- Frames the battery opening in the back of a camera aircraft's fuselage, so that a hatch can lie flush and sealed.
- The shell is 1.4 mm thick and curved both ways. Datum: the opening's front edge. The opening is 230 mm long, about 157 mm wide at the front and 137 mm at the rear. Its sides lie 27 mm below the shell's back at the front and 15 mm at the rear.
- The hatch is also 1.4 mm thick and lies on foam tape 4 mm wide and 1.5 mm thick.
- At the front edge a hook on the hatch, 30 mm wide, reaches under this part. The hook's upper face is 3.8 mm below the outer surface.
- Battery packs of 66 × 195 mm are lifted out one at a time.
- The block that takes the hatch's screw is 14 mm wide. It starts 211 mm behind the datum and runs aft under the middle of this part's rear edge, with its top 4 mm below the outer surface.
- Loads: foam pressure and air suction on the hatch. 150 a year.

Between the hatch's underside, at 1.4 mm, and the hook, at 3.8 mm, there are 2.4 mm for foam and ledge. I give the foam 1.1 mm, which squeezes it by 27 %, and the ledge 1.2 mm. That leaves 0.1 mm over the hook. These depths hold along the middle of the back. On the sloping sides the foam's gap grows to between 1.20 and 1.24 mm, which squeezes it by only 17 to 20 %; it still touches all round.

Outside the opening the rim is 2.2 mm thick and laps the shell's inner face by 5 mm for glue. Inside, the ledge stands in by another 5 mm, enough for the 4 mm tape. The clear way is then 220 mm long. The screw's block, 0.3 mm under the rear ledge, takes 14 mm of that in the middle and leaves 206 mm, so a 195 mm pack passes.

The ring follows a surface curved both ways, and its step must stay parallel to it all round. Laser-sintered PA12 gives that without a tool. It stays unpainted, since hatch and foam cover the ledge.

CAD program (CadQuery, mm):

```python
"""Front sill, in the aircraft's coordinates: x runs to the left, y aft, z up. The opening's front edge is at y = -168."""

import math
import cadquery as cq

BOND = 0.05
HULL = [(-426, 29, 246, 304, 275, 0), (-405, 41, 234, 316, 275, 0), (-368, 54, 221, 330, 275, 0), (-316, 66, 211, 346, 276, 0.3),
        (-245, 81, 202, 364, 277, 1), (-170, 91, 197, 377, 279, 1.7), (-60, 95, 195, 386, 280, 2), (235, 95, 195, 386, 280, 2),
        (345, 81, 222, 382, 300, 1.3), (480, 60, 270, 378, 324, 0.7), (620, 46, 298, 378, 339, 0.3), (730, 40, 308, 380, 345, 0.1),
        (850, 33, 317, 378, 348, 0), (920, 23, 327, 371, 349, 0), (950, 10, 339, 359, 349, 0)]
SHELL = 1.4
BACK_Z = 386
TRIM_R = 9  # corners of the routed openings
HATCHES = (((-168, 350), (62, 371)), ((112, 369), (335, 361)), ((364, 370), (518, 367)))  # over packs, avionics and radios: ends of each sill, y and z
HATCH_GAP = 0.5
SILL_W = 5
SILL_T = 1.2
GASKET_GAP = 1.1
SILL_INSET = SHELL + GASKET_GAP + SILL_T  # of the ledge's underside


def along(rows, s):
    """The row at s, on curves through the given rows that never overshoot them."""
    rates = [[(v - u) / (b[0] - a[0]) for u, v in zip(a, b)] for a, b in zip(rows, rows[1:])]
    slopes = [rates[0], *([2 * p * q / (p + q) if p * q > 0 else 0 for p, q in zip(a, b)] for a, b in zip(rates, rates[1:])), rates[-1]]
    k = min(max(sum(r[0] <= s for r in rows) - 1, 0), len(rows) - 2)
    h = rows[k + 1][0] - rows[k][0]
    t = (s - rows[k][0]) / h
    return [(1 + 2 * t) * (1 - t) ** 2 * a + t * (1 - t) ** 2 * h * p + t * t * (3 - 2 * t) * b + t * t * (t - 1) * h * q
            for a, b, p, q in zip(rows[k], rows[k + 1], slopes[k], slopes[k + 1])][1:]


def stations(a, b, step=15):
    count = max(round((b - a) / step), 4)
    return [a + (b - a) * k / count for k in range(count + 1)]


def spline(points):
    return cq.Edge.makeSpline(points, parameters=[float(i) for i in range(len(points))])


def closed(*edges):
    """The wire through these edges, with straight lines across the gaps between them."""
    outline = []
    for a, b in zip(edges, edges[1:] + edges[:1]):
        outline.append(a)
        if (a.endPoint() - b.startPoint()).Length > 1e-5:
            outline.append(cq.Edge.makeLine(a.endPoint(), b.startPoint()))
    return cq.Wire.assembleEdges(outline)


def rounded(points, radius):
    """A side of an opening, anticlockwise, with an arc at each end onto the straight line across."""
    side, last = spline(points), len(points) - 1
    ends, arcs = [], []
    for end, inner in ((0, 1), (last, last - 1)):
        a, b = end, inner
        for _ in range(50):
            u = (a + b) / 2
            touch = side.positionAt(u, mode="parameter")
            heading = side.tangentAt(u, mode="parameter")
            centre = touch + cq.Vector(-heading.y, heading.x, 0) * radius
            if abs(centre.y - points[end].y) < radius:
                a = u
            else:
                b = u
        foot = cq.Vector(centre.x, points[end].y, 0)
        middle = centre + (touch + foot - centre * 2).normalized() * radius
        ends.append(u)
        arcs.append((foot, middle, touch) if end == 0 else (touch, middle, foot))
    return [cq.Edge.makeThreePointArc(*arcs[0]), side.trim(*ends), cq.Edge.makeThreePointArc(*arcs[1])]


def hull_row(y, inset=0):
    """Half width, belly, back, widest line, and the powers of x and z: flanks are flat, back and belly keep their draft."""
    (wide, low, high, mid, full), ahead = along(HULL, y), along(HULL, y + 1)
    return [v + way * inset * math.hypot(1, a - v) for v, a, way in zip((wide, low, high), ahead, (-1, 1, -1))] + [mid, 2 + full / 10, 2 + 1.2 * full]


def hull_point(y, angle, inset=0):
    """On the fuselage at y, so many degrees round from its back."""
    wide, low, high, mid, m, n = hull_row(y, inset)
    s, c, r = math.sin(math.radians(angle)), math.cos(math.radians(angle)), 1
    for _ in range(12):
        r *= (abs(r * s) ** m + abs(r * c) ** n) ** (-2 / (m + n))
    return cq.Vector(wide * r * s, y, mid + r * c * (high - mid if c > 0 else mid - low))


def hull_width(y, z, inset):
    """Half the width at a height above the widest line."""
    wide, _, high, mid, m, n = hull_row(y, inset)
    return wide * (1 - ((z - mid) / (high - mid)) ** n) ** (1 / m)


def hull_layer(y0, y1, outer, inner):
    """A sheet between two insets that follows the back."""
    arc = lambda y, inset, way: spline([hull_point(y, way * 9 * k, inset) for k in range(-9, 10)])
    sections = [closed(arc(y, outer, 1), arc(y, inner, -1)) for y in stations(y0, y1)]
    return cq.Workplane(obj=cq.Solid.makeLoft(sections))


def hatch_prism(sill, margin=0):
    """A hatch opening from the side, grown by a margin and run across the fuselage."""
    outline = (
        cq.Workplane("YZ", origin=(-120, 0, 0))
        .polyline([*sill, (sill[1][0], BACK_Z + 30), (sill[0][0], BACK_Z + 30)])
        .close()
    )
    if margin:
        outline = outline.offset2D(margin, "intersection")
    return outline.extrude(240).edges("|X").fillet(TRIM_R + margin)


def sill_z(k, y):
    (y0, z0), (y1, z1) = HATCHES[k]
    return z0 + (z1 - z0) * (y - y0) / (y1 - y0)


def hatch_way(k):
    """The clear opening inside a hatch's ledge, from above."""
    ys = stations(HATCHES[k][0][0] + SILL_W, HATCHES[k][1][0] - SILL_W, 40)
    edge = lambda side: [cq.Vector(side * (hull_width(y, sill_z(k, y) + 2 * HATCH_GAP, SHELL) - SILL_W), y, 0) for y in ys[::side]]
    return closed(*rounded(edge(1), TRIM_R + SILL_W), *rounded(edge(-1), TRIM_R + SILL_W))


def hatch_span(k):
    return HATCHES[k][0][0] - 2 * SILL_W, HATCHES[k][1][0] + 2 * SILL_W


k = 0

rim = hatch_prism(HATCHES[k], SILL_W)
rebate = hull_layer(*hatch_span(k), -1, SHELL + GASKET_GAP).intersect(hatch_prism(HATCHES[k]))
way = cq.Workplane("XY").newObject([hatch_way(k)]).toPending().extrude(2 * BACK_Z)

result = (
    hull_layer(*hatch_span(k), SHELL + 2 * BOND, SILL_INSET)
    .intersect(rim)
    .cut(way)
    .cut(rebate)
)
```
